A robot lays yarn round pins with a needle that catches the yarn from the side, carries a loop over the pins and lets go when it backs out. The needle stands in a clamped hole, 2.1 mm across and 26.5 mm deep with a flat floor, and its tip must reach 13.5 mm beyond the hole's mouth. While it lays, the tip runs 1.8 mm above a plate. It passes between pin heads that are 4.1 mm apart and whose undersides are 5 mm above that plate, and the yarn has to come off below them. The yarn is up to 0.6 mm thick and pulls sideways with up to 1.6 N, both legs together. It slides on the needle all day and mustn't fray. We make five a year.

The yarn arrives from the side and must leave the same way, so an eye is no use. A neck turned all round the rod, 1 mm across and 1.6 mm long, catches yarn from any direction. It starts 0.6 mm from the tip. While laying, it therefore lies 2.4 to 4.0 mm above the plate, safely under the heads.

The rod is 2 mm thick, which leaves about 1 mm on each side between the heads. Where it leaves the clamp, 12.1 mm from the yarn, the stress is 1.6 × 12.1 / 0.785 = 25 MPa, with about as much in the thin neck, and the yarn bends it by less than 0.01 mm.

It is 40 mm long and seats on the hole's floor, so a new needle comes to the right length by itself. I start from ground rod, face and neck it, then harden and polish it: 420 stainless takes a hard, smooth surface that yarn wears slowly.

Square, sharp rims on the neck, where it meets the 2 mm rod, would fray the yarn that slides over them. Both are therefore rounded to a radius of 0.2 mm and polished with the rest. That leaves 0.3 mm of the neck's 0.5 mm depth as a straight shoulder to hold the yarn.

The part in CadQuery (millimetres):

```python
"""Needle. Swept sideways into a taut yarn, it takes it in its neck and draws out a bight.
z = 0 is the end on the floor of the clamped hole; the tip, which points down at work, is at z = 40."""

import cadquery as cq

NEEDLE_D, NEEDLE_Z = 2, (26, 66)
NEEDLE_FOOT, NECK_D, NECK_L = 0.6, 1, 1.6
RIM_R = 0.2  # on both rims of the neck, so that they don't fray the yarn


def sleeve(bore, d, z0, z1):
    return cq.Workplane("XY", origin=(0, 0, z0)).circle(d / 2).circle(bore / 2).extrude(z1 - z0)


NEEDLE_L = NEEDLE_Z[1] - NEEDLE_Z[0]
NEEDLE_NECK = (NECK_D, NEEDLE_L - NEEDLE_FOOT - NECK_L, NEEDLE_L - NEEDLE_FOOT)

needle = (
    cq.Workplane("XY")
    .circle(NEEDLE_D / 2)
    .extrude(NEEDLE_L)
    .faces("<Z or >Z")
    .edges()
    .chamfer(0.2)
    .cut(sleeve(NECK_D, 2 * NEEDLE_D, *NEEDLE_NECK[1:]))
)
needle = (
    needle.edges("%CIRCLE")
    .filter(lambda e: NEEDLE_NECK[1] - 0.1 < e.Center().z < NEEDLE_NECK[2] + 0.1 and e.radius() > 0.75 * NECK_D)
    .fillet(RIM_R)
)

result = needle
```
